A pool robot needs at least 3.5 N of net lift high in its nose, so that it climbs walls and stays upright. The space left for it lies over the sealed motor unit. Millimetres; x from the middle, y rearward from the front axle, z from the floor.

- Below: ribs on the unit with their tops at z 146.5, and two pegs at (±54, -11), 4.6 thick there, ending at z 158.5.
- In front: up to z 168 the wall of the tub that holds the unit, at y -42.5 in the middle and -28 at x ±122; above that the shell, at y -45 in the middle and -28 at x ±122.
- Above: the shell, from z 212 at y -43 to z 234 at y -4. Two tabs under it, at x -40 and 30, hang down to z 220 between y -32 and -23.
- Behind: a cable at y -1.
- A lever swings through the middle, within x ±22 and up to z 168.
- Two screws at (±50, -27.5) under the float must stay within reach of a screwdriver; their heads are 8 across.

Always wet, to 4 m depth. 60,000 a year.

Lift is volume, so the float fills the space it is given: 244 mm wide, up to 37.5 mm deep, with a top that slopes from z 207 to 230 under the shell. That leaves about 0.48 litre. At 110 g per litre, 0.48 x 0.89 x 9.81 gives 4.2 N. At 4 m the water presses with a further 0.4 bar. A soft foam could shrink there by a quarter, to 0.36 litre, and (0.36 - 0.053) x 9.81 leaves only 3.0 N. So the foam must be a rigid one, such as rigid polyurethane, which hardly shrinks at that pressure.

Closed-cell foam is weighed into a mould and rises to shape. Cutting it from block would waste the corners and leave open cells at the surface. The sides lean in by 1 to 3 mm toward the top, to release it.

An arch 25 mm high and 50 to 54 mm wide lets the lever swing with about 4 mm to spare. Two holes, 13 mm wide at the bottom and slightly narrower at the top, run right through for the screwdriver. The peg holes are 4.3 mm, so the foam grips the 4.6 mm pegs, and the shell above stops it rising. No screw or glue is needed.

The model, in CadQuery:

```python
"""Nose float. It bridges the selector's lever, and lets a driver through to the unit's front screws."""

import cadquery as cq

FINE_DRAFT = 0.6
PEG_D = 4.6
PEG_H = 12
NOSE_FLOAT_X, NOSE_FLOAT_Y, NOSE_FLOAT_TOP = 122, (-41, -26.5, -3.5), (207, 230)  # front in the middle and at the ends, rear; top at front and rear
UNIT_WALL = 3.5
UNIT_RIM_Z = 136
UNIT_TOP = UNIT_RIM_Z + UNIT_WALL
UNIT_SCREWS = [(50, -27.5), (75, 113)]
LID_RIB_H = 7
NOSE_FLOAT_PEG = (54, -11)

(middle, ends, rear), low = NOSE_FLOAT_Y, UNIT_TOP + LID_RIB_H


def plan(z, less):
    x = NOSE_FLOAT_X - less
    return (
        cq.Workplane("XY", origin=(0, 0, z))
        .moveTo(-x, ends + less)
        .threePointArc((0, middle + less), (x, ends + less))
        .lineTo(x, rear - less / 3)
        .lineTo(-x, rear - less / 3)
        .close()
        .val()
    )


def mirrored(x, y):
    return [(x, y), (-x, y)]


foam = cq.Workplane(obj=cq.Solid.makeLoft([plan(low, 0), plan(NOSE_FLOAT_TOP[1], 3)], True))

slope = (
    cq.Workplane("YZ")
    .polyline([(middle, NOSE_FLOAT_TOP[0]), (rear, NOSE_FLOAT_TOP[1]), (rear, 260), (middle, 260)])
    .close()
    .extrude(400, both=True)
)
lever = (
    cq.Workplane("XZ")
    .polyline([(-28, low - 9), (28, low - 9), (25, low + 25), (-25, low + 25)])
    .close()
    .extrude(400, both=True)
    .edges("|Y")
    .fillet(5)
)
base = cq.Workplane("XY", origin=(0, 0, low))
peg_holes = base.pushPoints(mirrored(*NOSE_FLOAT_PEG)).circle((PEG_D - 0.3) / 2).extrude(PEG_H + 2)
driver_holes = (
    base.pushPoints(mirrored(UNIT_SCREWS[0][0], UNIT_SCREWS[0][1] + 2))
    .circle(13 / 2)
    .extrude(90, taper=FINE_DRAFT)
)

result = foam.cut(slope).cut(lever).cut(peg_holes).cut(driver_holes)
```
